This shell roofs the rear of a small drone and carries its power button, a circuit board and sensors; 60,000 are needed a year. Measured from the floor under the rotors' middle (x right, y tailward, z up, mm), it meets the ABS frame on a plane at z 49.5, y −46, falling 4° to the tail at y 62, and the hood at y −33, or −21 on the flanks. Frame screw points are (±14, −24, 46.2) and (±14, 54, 42.4). The board's top is at z 50, with holes at (±10.5, 2) and (±12.4, −13.5); the button, in a 10.2 ring at y −14, takes 1.6 N. Side windows, 15.4 long, stand at (±20.6, −8.2, 49.8), each before an infrared receiver at y −9 and a lamp at −3. An 11.6 × 5 window lies at (0, 56, 47.6), over the 4.4 × 2.4 chip of a range sensor that looks up through it, and an infrared receiver and lamp look out below it. The battery slides in from the tail, its top at z 39.3.

Almost everything here hangs from a roof, so I make one ABS injection moulding with a 1 mm skin, parted on the sloping seam. All bosses point down and leave the mould in one direction, and the screws enter from below, out of sight.

Two pairs of 1 mm rails end at z 39.5, 0.2 mm over the battery. Their tail ends ramp up over about 5 mm, so the pack can't catch as it enters. A skin this thin could step sideways at the seam between screws; tabs at y 10 and 36 reach past the seam and bear on the frame's inner wall.

Each side lamp gets its own walled cell, because light straying inside the shell would reach the receiver beside it. The board is the cell's floor, because one moulded here would lie under the roof and lock the shell in its mould. As now drawn, the board ends at x ±18.6, 2 mm short of the window, and light leaks down through that gap. I therefore ask the board's designer to widen it to x ±20.4 from y −6.4 to 0.7, under the whole cell, which leaves a gap of 0.2 mm. The board's four bosses stop at z 50, so the finger's 1.6 N passes from the switch through the board's screws into the roof. The windows' seats are open from above, and the tail sensors look out through notches in the rear edge.

The part in build123d (millimetres):

```python
"""Deck."""

import functools
import math
from build123d import *

WALL, SKIN = 1.2, 1  # the skin is the outer wall of hood, deck and belly
DRAFT = 0.8
PLAY = 0.2
PILOT = 1.35
BOSS = 3.6
SCREW_LENGTH = 5
SHUT_OFF = 3.5  # the lean of faces where the mould's halves shut on each other
SEAM_Y, SEAM_Z, SEAM_SLOPE = -46, 49.5, 4  # the joint between the frame and the top shells falls to the tail
TAIL_Y = 62
BODY = [  # y, half width; top z, crease x, z, hollow beside it, upper knee x, z; lower knee x, z, neck x, z
    (-86, 28.2, 57.6, 14, 57.3, 0.1, 27.3, 56.5, 27.5, 47, 22.9, 44),
    (-75, 29.8, 61.2, 16.2, 60.5, 0.5, 29.1, 59.1, 29.1, 45.6, 22.9, 42.3),
    (-64, 31.2, 62.2, 17.3, 61.3, 1, 30.5, 58.2, 30.5, 43.4, 22.9, 36.8),
    (-52, 32, 61.9, 17.7, 61, 1, 31.4, 57.8, 31.4, 40.4, 22.8, 32.8),
    (-42, 31.8, 61.1, 17.8, 60.2, 0.8, 31.2, 57.6, 31.2, 40.6, 22.7, 33),
    (-34, 27.8, 60.3, 17.8, 59.4, 0.6, 27.2, 57.2, 27.2, 43, 22.3, 37.5),
    (-26, 22.9, 59.5, 17.6, 58.6, 0.2, 22.4, 56, 22.6, 43, 22, 37.5),
    (-14, 22.5, 58.8, 17.2, 57.9, 0.1, 22, 54, 22.2, 41, 21.8, 35),
    (0, 22.3, 57.8, 16.9, 56.9, 0.1, 21.9, 52.6, 22, 40, 21.5, 34),
    (34, 21.6, 53.2, 16.2, 52.5, 0.1, 21, 50, 21.3, 38, 20.9, 32),
    (45, 21.2, 51.2, 15, 50.6, 0.1, 18.4, 46, 21, 37, 20.6, 31),
    (64, 20.6, 47.6, 13.8, 47.4, 0.1, 17.6, 43.8, 20.4, 36, 20.1, 30)]
NOSE_SEAM = [(12.5, -84), (25, -75), (40, -75)]  # in plan, from the middle outward
DECK_SEAM = [(17.7, -33), (24, -21), (40, -21)]
SEAM_GAP = 0.15
BUTTON_Y = -14
BUTTON_Z = 58.7
RING_D = 10.2
DISH_D = 12.2
RING_SEAT = 57
SIDE_X, SIDE_Y, SIDE_SILL, SIDE_PAD = 20.6, -8.2, 49.8, (2.2, 15.4, 4.9)  # inner face, middle and sill of each side pad; its thickness, length and height
SIDE_SENSORS, LAMP_CELL = (-9, -3), 5  # y of the receiver and of the lamp behind it, and the length of the lamp's cell
TAIL_WINDOW, TAIL_WINDOW_SIZE = (0, 56, 47.6), (11.6, 5)
TAIL_EAR, EAR_R, EAR_HIGH = (12.2, 57.5, 47.6), 3.4, 1.7
FLOOR = 23.6
DECK_SCREWS = [(14, -24, 46.2), (14, 54, 42.4)]
DECK_TABS = (10, 36)
DECK_BOARD_Z = 49.2
DECK_BOARD_SCREWS = [(10.5, 2), (12.4, -13.5)]
THIN_BOARD = 0.8
TAIL_SENSOR = (4.6, 59.3, 43.8)
TAIL_EMITTER = (-6.4, 54, 44.4)
EMITTER_D = 3.8
RANGE_CHIP = (4.4, 2.4)
TAIL_SEAT = 1
BATTERY_AT = (0, -11, FLOOR + WALL)
BATTERY = (33.4, 76, 14.5)
RAIL_X, RAIL_Z = 9, BATTERY_AT[2] + BATTERY[2] + PLAY
FRONT_PIVOT = (26, -46)
FRONT_SWEEP = -26
FRONT_FOLD = 110
FRONT_HUB_R = 5.3
FRONT_HUB_Z = (39.7, 48.6)
CUT = Mode.SUBTRACT
SIDES = (1, -1)


def tan(angle):
    return math.tan(math.radians(angle))


def along(points, x):
    """The height of a polyline at x."""
    (x0, z0), (x1, z1) = next((p for p in zip(points, points[1:]) if x <= p[1][0]), points[-2:])
    return z0 + (z1 - z0) * (x - x0) / (x1 - x0)


def spot(axis, s, u, v):
    return Vector({"x": (s, u, v), "y": (u, s, v), "z": (u, v, s)}[axis])


def contour(corners, axis, s):
    """A closed outline square to an axis. A corner is (u, v), or (u, v, r) if it is rounded over r; r = None bows the whole side toward it."""
    points, count = [spot(axis, s, *c[:2]) for c in corners], len(corners)
    sizes = [c[2] if len(c) > 2 else 0 for c in corners]

    def leaves(i, j):
        side = points[j % count] - points[i]
        most = side.length * (0.75 if sizes[j % count] == 0 else 0.49)
        return points[i] + side.normalized() * (sizes[i] * most / (sizes[i] ** 4 + most ** 4) ** 0.25)

    edges = []
    for i, size in enumerate(sizes):
        if size is not None:
            j = (i + 1) % count
            if size:
                edges.append(Edge.make_bezier(leaves(i, i - 1), points[i], leaves(i, j)))
            if sizes[j] is None:
                edges.append(Edge.make_bezier(leaves(i, j), points[j], leaves((j + 1) % count, j)))
            else:
                edges.append(Edge.make_line(leaves(i, j), leaves(j, i)))
    return Wire(edges)


def normals(corners):
    """The inward normal of each side of an anticlockwise outline."""
    return [Vector(a[1] - b[1], b[0] - a[0]).normalized() for a, b in zip(corners, corners[1:] + corners[:1])]


def inset(corners, by):
    """An anticlockwise outline with its sides moved inward, by one amount or by one each."""
    ways, out = normals(corners), []
    by = by if isinstance(by, list) else [by] * len(corners)
    for i, corner in enumerate(corners):
        middle = (ways[i - 1] + ways[i]).normalized()
        across = Vector(-middle.Y, middle.X)
        c, s = ways[i].dot(middle), ways[i].dot(across)
        move = middle * ((by[i] + by[i - 1]) / (2 * c)) + across * ((by[i] - by[i - 1]) * s / (2 * (s * s + 0.05 * (1 - abs(s) * 2) ** 2 * (abs(s) < 0.5))))
        size = corner[2] if len(corner) > 2 else 0
        out.append((corner[0] + move.X, corner[1] + move.Y, size and max(size - min(by[i], by[i - 1]) * s / c, 0.4)))
    return out


def eased(rows, count):
    """Rows at even steps, on curves that pass through the given ones and never overshoot them."""
    steps = [math.hypot(b[0] - a[0], max(abs(v - u) for u, v in zip(a[1:], b[1:]))) for a, b in zip(rows, rows[1:])]
    rates = [[(v - u) / h for u, v in zip(a, b)] for a, b, h in zip(rows, rows[1:], steps)]
    slopes = [rates[0], *([2 * p * q / (p + q) if p * q > 0 else 0 for p, q in zip(a, b)] for a, b in zip(rates, rates[1:])), rates[-1]]
    out = []
    for i in range(count):
        s, k = i * sum(steps) / (count - 1), 0
        while k < len(steps) - 1 and s > steps[k]:
            s, k = s - steps[k], k + 1
        t, h = s / steps[k], steps[k]
        out.append([(1 + 2 * t) * (1 - t) ** 2 * a + t * (1 - t) ** 2 * h * p + t * t * (3 - 2 * t) * b + t * t * (t - 1) * h * q
                    for a, b, p, q in zip(rows[k], rows[k + 1], slopes[k], slopes[k + 1])])
    return out


def lofted(rows, section, axis, count, wall=0.0, opens=()):
    """A smooth solid through section(*row). With wall: the room inside it, which breaks out through the sides listed in opens."""
    rows = eased(rows, count)
    outlines, wires = [section(*row) for row in rows], []
    for k, corners in enumerate(outlines):
        if wall:
            a, b = max(k - 1, 0), min(k + 1, count - 1)
            drift = [Vector(q[0] - p[0], q[1] - p[1]) / (rows[b][0] - rows[a][0]) for p, q in zip(outlines[a], outlines[b])]
            rates = [way.dot(drift[i] + drift[(i + 1) % len(drift)]) / 2 for i, way in enumerate(normals(corners))]
            corners = inset(corners, [-wall if i in opens else wall * min(math.hypot(1, rate), 1.5) for i, rate in enumerate(rates)])
        wires.append(contour(corners, axis, rows[k][0]))
    return Solid.make_loft(wires)


def mirrored(half):
    """An outline from its right half, given from the bottom up."""
    return list(half) + [(-c[0], *c[1:]) for c in half[::-1] if c[0]]


def prism(corners, s0, s1, draft=0.0, axis="z"):
    """An outline extruded from s0 to s1; with draft it narrows on the way, with negative draft it widens."""
    if not draft:
        return Solid.extrude(Face(contour(corners, axis, s0)), spot(axis, s1 - s0, 0, 0))
    if sum(a[0] * b[1] - a[1] * b[0] for a, b in zip(corners, corners[1:] + corners[:1])) < 0:
        corners = corners[::-1]
    if draft < 0:
        corners, s0, s1, draft = inset(corners, abs(s1 - s0) * tan(draft)), s1, s0, -draft
    if any(len(c) > 2 and c[2] != 0 for c in corners):
        return Solid.make_loft([contour(corners, axis, s0), contour(inset(corners, abs(s1 - s0) * tan(draft)), axis, s1)], ruled=True)
    rings = [[spot(axis, s, *c[:2]) for c in ring] for s, ring in ((s0, corners), (s1, inset(corners, abs(s1 - s0) * tan(draft))))]
    sides = [[rings[0][i - 1], rings[0][i], rings[1][i], rings[1][i - 1]] for i in range(len(corners))]
    return Solid(Shell([Face(Wire.make_polygon(ring)) for ring in rings + sides])).fix()


def oblong(u0, u1, v0, v1, r=0):
    (u0, u1), (v0, v1) = sorted((u0, u1)), sorted((v0, v1))
    return [(u0, v0, r), (u1, v0, r), (u1, v1, r), (u0, v1, r)]


def block(x0, x1, y0, y1, z0, z1, draft=0.0, r=0):
    """A rib, pad or pocket that stands on z0."""
    return prism(oblong(x0, x1, y0, y1, r), z0, z1, draft)


def post(u, v, s0, s1, d, draft=0.0, axis="z"):
    """A boss or hole that is d across at s0; with draft it narrows toward s1, with negative draft it widens."""
    plane, length = Plane(origin=spot(axis, s0, u, v), z_dir=spot(axis, s1 - s0, 0, 0)), abs(s1 - s0)
    return Solid.make_cone(d / 2, d / 2 - length * tan(draft), length, plane) if draft else Solid.make_cylinder(d / 2, length, plane)


def pilot_hole(u, v, s0, s1, d=PILOT, axis="z"):
    """The hole for a self-tapping screw, with its lead-in."""
    way = math.copysign(1, s1 - s0)
    return post(u, v, s0, s1, d + 0.06, DRAFT, axis) + post(u, v, s0, s0 + 0.3 * way, d + 0.45, 45, axis)


def both(*solids):
    """Features of the right side, with their twins on the left."""
    return [twin for solid in solids for twin in (solid, solid.mirror(Plane.YZ))]


def within(bound, *solids):
    """Features trimmed to a body."""
    return [bit for solid in solids for bit in solid.intersect(bound).solids()]


SEAM = Plane(origin=(0, SEAM_Y, SEAM_Z), x_dir=(1, 0, 0), z_dir=(0, tan(SEAM_SLOPE), 1))


def seam_z(y):
    return SEAM_Z - (y - SEAM_Y) * tan(SEAM_SLOPE)


def over_seam():
    return SEAM.location * block(-70, 70, -80, 150, 0, 50)


def ahead_of(seam, gap=0.0):
    """All that lies ahead of a seam which is given in plan."""
    return prism(mirrored([(seam[-1][0], -110), *[(x, y + gap) for x, y in seam[::-1]]]), 0, 80)


def top_section(y, half, top, crease_x, crease_z, hollow, knee_x, knee_z, *_):
    z, flank = seam_z(y), (0.7 * crease_x + 0.3 * knee_x, 0.7 * crease_z + 0.3 * knee_z - hollow, 3)
    return mirrored([(half + 1.5 * (half - knee_x) / (knee_z - z), z - 1.5), (knee_x, knee_z, 6), flank, (crease_x, crease_z), (0, 2 * top - crease_z, None)])


@functools.cache
def top_skin(wall=0.0):
    return lofted(BODY, top_section, "y", 34, wall, opens=(8,))


def seam_end():
    return prism([(TAIL_Y, 0), (80, 0), (80, 60), (TAIL_Y - 5, 60), (TAIL_Y - 0.03, seam_z(TAIL_Y) + 1), (TAIL_Y, seam_z(TAIL_Y))], -40, 40, axis="x")


def arm_slot(z0=FRONT_HUB_Z[0] - PLAY, z1=60, grow=0.0):
    """The slot that the right front arm swings in; its two flat ends are the arm's stops."""
    half, turn = FRONT_HUB_R + grow, lambda a, x, y: tuple(Vector(*FRONT_PIVOT) + Vector(x, y).rotate(Axis.Z, a))[:2]
    shut, middle = FRONT_SWEEP + FRONT_FOLD, FRONT_SWEEP + FRONT_FOLD / 2
    plan = [turn(FRONT_SWEEP, 0, -half), turn(FRONT_SWEEP, 22, -half), turn(middle, 30, 0), turn(shut, 22, half), turn(shut, 0, half), turn(middle, -3, 0)]
    lean = DRAFT if grow else -DRAFT
    return (prism(plan, 30, 61, lean) + post(*FRONT_PIVOT, 30, 61, 2 * half + PLAY, lean)) & block(0, 70, -80, 0, z0, z1)


def seam_wall(y):
    """Just inside the frame's wall at the seam."""
    return along([row[:2] for row in BODY], y) - WALL - 0.1


def seam_tab(y, way):
    """It crosses the seam and bears on the other shell's wall: up from the frame (1) or down from the deck (-1)."""
    x, z = seam_wall(y) + (WALL - SKIN) * (way > 0), seam_z(y)
    return prism([(x - 1.1, z - 0.3 * way), (x, z - 0.3 * way), (x - 0.05, z + 0.8 * way), (x - 0.4, z + 1.5 * way), (x - 1.1, z + 1.5 * way)], y - 0.5, y + 0.5, axis="y")


def saddle(x, y0, y1, z, top):
    """An infrared lamp is glued in it."""
    return block(x - EMITTER_D / 2 - 1, x + EMITTER_D / 2 + 1, y0, y1, z, top, -DRAFT) - post(x, z, y0 - 1, y1 + 1, EMITTER_D + 0.05, axis="y")


@functools.cache
def top_shell():
    """Hood and deck before the cross seam parts them."""
    room = top_skin(SKIN) - Pos(0, -WALL - 0.1) * seam_end()
    return ((top_skin() - room) & over_seam()) - seam_end() - ahead_of(NOSE_SEAM, SEAM_GAP)


def hanging_boss(x, y, z):
    """A screw boss that hangs from the top shell down to z."""
    return post(x, y, z, 66, BOSS - 0.1, -DRAFT)


def hung(*solids):
    """Features that hang from the top shell, trimmed to the middle of its wall."""
    return within(top_room(), *solids)


@functools.cache
def top_room():
    return top_skin(WALL / 2) + SEAM.location * block(-19, 19, -38, 108, -15, 0)


def tail_outline(grow=0.0):
    long, wide = TAIL_WINDOW_SIZE
    return oblong(-long / 2 - grow, long / 2 + grow, TAIL_WINDOW[1] - wide / 2 - grow, TAIL_WINDOW[1] + wide / 2 + grow, 3)


SIDE_AT = Pos(SIDE_X, SIDE_Y, SIDE_SILL) * Rot(0, -SHUT_OFF, 0)  # a side pad leans in with the deck's flank


def side_seats():
    half = SIDE_PAD[1] / 2 + 0.05
    return both(SIDE_AT * block(-0.05, 10, -half, half, 0, 16, -0.6))


def gate_gap():
    """A gap in the tail window's seat, for the stub of the window's gate."""
    front, z = TAIL_WINDOW[1] - TAIL_WINDOW_SIZE[1] / 2, TAIL_WINDOW[2]
    return block(-1.4, 1.4, front - 2, front, z - TAIL_SEAT - 0.5, z + 0.85, DRAFT)


def range_hole():
    """The upward range sensor looks through it."""
    (long, wide), (_, y, z) = RANGE_CHIP, TAIL_WINDOW
    return block(-long / 2 - 0.1, long / 2 + 0.1, y - wide / 2 - 0.1, y + wide / 2 + 0.1, z - TAIL_SEAT - 0.1, z + 0.1)


def tail_notches():
    """The tail's infrared receiver and lamp look out through them."""
    (sensor_x, sensor_y, sensor_z), (lamp_x, _, lamp_z), r = TAIL_SENSOR, TAIL_EMITTER, EMITTER_D / 2 + 0.1
    return [block(sensor_x - 2.4, sensor_x + 2.4, sensor_y - 0.5, 70, 40, sensor_z + 2.2, DRAFT),
            block(lamp_x - r - 0.07, lamp_x + r + 0.07, sensor_y - 0.5, 70, 40, lamp_z + r, DRAFT)]


@functools.cache
def make_deck():
    tail_z, board_top, (sensor_x, sensor_y, _), (lamp_x, lamp_y, lamp_z) = TAIL_WINDOW[2], DECK_BOARD_Z + THIN_BOARD, TAIL_SENSOR, TAIL_EMITTER
    with BuildPart() as deck:
        add(top_shell())
        add(ahead_of(DECK_SEAM, SEAM_GAP), mode=CUT)
        ear = Pos(TAIL_EAR) * Solid.revolve(Face(contour([(0, -1.8), (EAR_R + 0.3, -1.8), (EAR_R, EAR_HIGH, None), (0, EAR_HIGH)], "y", 0)), 360, Axis.Z)
        add(both(ear - top_skin(WALL / 2)))
        # bosses, seats, the cells that shut in the side lamps, and the battery's rails, which ramp down from the mouth past the screw heads
        front, back = SIDE_SENSORS[1] - LAMP_CELL / 2, SIDE_Y + SIDE_PAD[1] / 2 + 0.3
        cell = block(14.2, 24, front - 0.9, back + 0.9, board_top + 0.1, 66, -0.6) - block(15.2, 25, front, back, board_top, 66, 0.6)
        rails = [block(RAIL_X, RAIL_X + 1, y0, y1, RAIL_Z, 66, -0.6) - prism([(y1 - 5.5, RAIL_Z), (y1 + 1, RAIL_Z), (y1 + 1, RAIL_Z + 3.4)], 0, 20, axis="x") for y0, y1 in ((12, 22), (44, TAIL_Y))]
        seats = [block(sensor_x + s * 2.2, sensor_x + s * 3.4, sensor_y, TAIL_Y, 40, 66) & over_seam() for s in SIDES]
        ribs = [block(seam_wall(y) - 1.2, 25, y - 0.6, y + 0.6, seam_z(y) - 1, 66, -0.6) & over_seam() for y in DECK_TABS]
        add(hung(post(0, BUTTON_Y, RING_SEAT, 66, DISH_D + 2), prism(tail_outline(1.2), tail_z - TAIL_SEAT, 66), saddle(lamp_x, lamp_y + 0.5, lamp_y + 4.2, lamp_z, 56),
                 *[rib - Pos(0, -WALL / 2) * seam_end() for rib in both(*rails) + seats],
                 *both(*[hanging_boss(*screw) for screw in DECK_SCREWS], *[hanging_boss(x, y, board_top) for x, y in DECK_BOARD_SCREWS], cell, *ribs)))
        add(both(*[seam_tab(y, -1) for y in DECK_TABS]))
        add(both(*[pilot_hole(x, y, z, z + 4.6) for x, y, z in DECK_SCREWS], *[pilot_hole(x, y, board_top, DECK_BOARD_Z + SCREW_LENGTH + 0.8) for x, y in DECK_BOARD_SCREWS]), mode=CUT)
        # the button's dish, and the windows
        add([post(0, BUTTON_Y, RING_SEAT - 1, 66, RING_D + 0.1), post(0, BUTTON_Y, BUTTON_Z - 0.5, BUTTON_Z + 0.6, RING_D + 0.4, -50),
             prism(tail_outline(0.05), tail_z, 66), range_hole(), gate_gap(), *side_seats(), *tail_notches(), *both(arm_slot(40, FRONT_HUB_Z[1] + 1.4))], mode=CUT)
    return deck.part


result = make_deck()
```
